Behind the belt of a glue-dispensing machine is a gap between the conveyor and the electrical cabinet's top. It needs a work surface that closes it.

The datum is the belt's centre line, at the machine's middle.
- Conveyor rail: 40 mm wide, its middle 250 mm behind the datum, with an 8 mm slot on top that takes M6 nuts anywhere.
- Cabinet sill: level with the rail, its flat top starting 393 mm behind the datum. M4 nuts sit under it at 412 mm, 450 mm to each side. It is 1.5 mm steel sheet with a 25 mm lip turned down at its front, and reaches 120 mm forward from the frame member that carries it.
- Side panels: inner faces 533.5 mm to each side, tops 1 mm below the rail's.
- Part sensor: at 325 mm behind and 106 mm right, with two M4 screws 80 mm apart along the belt and its lead going down between them.
- Glue drips on it and is wiped off with solvent. People lean on it with 200 N.
- 150 a year.

Solvent wiping would wear paint, so the deck is bare 304. Rail and sill lie level, so a flat laser-cut sheet does without a single fold, and no edge stands up to catch glue.

It measures 1,067 x 191 mm and ends in line with the side panels' inner faces. The front edge lies on the rail, 4 mm back from its inner side, so nothing overhangs the belt. The rear edge runs past the sill's nuts.

Between rail and sill the sheet spans about 120 mm. If 200 N spreads over a strip as wide as that, 2 mm of steel bends by 0.5 mm at 75 MPa. The sill gives too: if its lip spreads half the load along its whole length, its front edge sinks by about 1 mm, which adds 0.5 mm under the hand. About 1 mm in all still feels firm enough. A hand right over the sill's edge sinks by about 2 mm, and further near the ends.

Three 6.6 mm holes sit over the rail's slot and two 4.5 mm holes over the sill's nuts. The sensor has its two screw holes, with a 10 mm hole between them for the lead.

The part in CadQuery (millimetres):

```python
"""Rear deck.

x = 0 is the machine's middle. y runs to the rear, with the belt's centre line at y = 345. The deck's underside is z = 0.
"""

import cadquery as cq

SIDES = (-1, 1)
CLEAR = {3: 3.4, 4: 4.5, 5: 5.5, 6: 6.6}
WIDTH = 1070
SKIN, PLATE = 1.5, 2  # thickness of the side panels and of this deck
SIDE_FACE = WIDTH / 2 - SKIN
RAIL_W = 40
RAIL_GAP, BELT_Y = 460, 345
RAIL_OFFSET = (RAIL_GAP + RAIL_W) / 2
DECK_FRONT = BELT_Y + RAIL_GAP / 2 + 4
DECK_BACK = 770
DECK_SCREWS, SILL_SCREWS, SILL_SCREW_Y = (-400, 0, 400), (-450, 450), 757
PART_SENSOR_AT, PART_SENSOR_SCREWS = (106, 670), 80

sheet = (
    cq.Workplane("XY")
    .box(2 * SIDE_FACE, DECK_BACK - DECK_FRONT, PLATE, centered=(True, False, False))
    .translate((0, DECK_FRONT, 0))
    .faces(">Z")
    .workplane(origin=(0, 0, PLATE))
    .pushPoints([(x, BELT_Y + RAIL_OFFSET) for x in DECK_SCREWS])
    .hole(CLEAR[6])
    .pushPoints([(x, SILL_SCREW_Y) for x in SILL_SCREWS])
    .hole(CLEAR[4])
    .pushPoints([(PART_SENSOR_AT[0] + s * PART_SENSOR_SCREWS / 2, PART_SENSOR_AT[1]) for s in SIDES])
    .hole(CLEAR[4])
    .pushPoints([PART_SENSOR_AT])
    .hole(10)  # for the sensor's lead
)

result = sheet
```
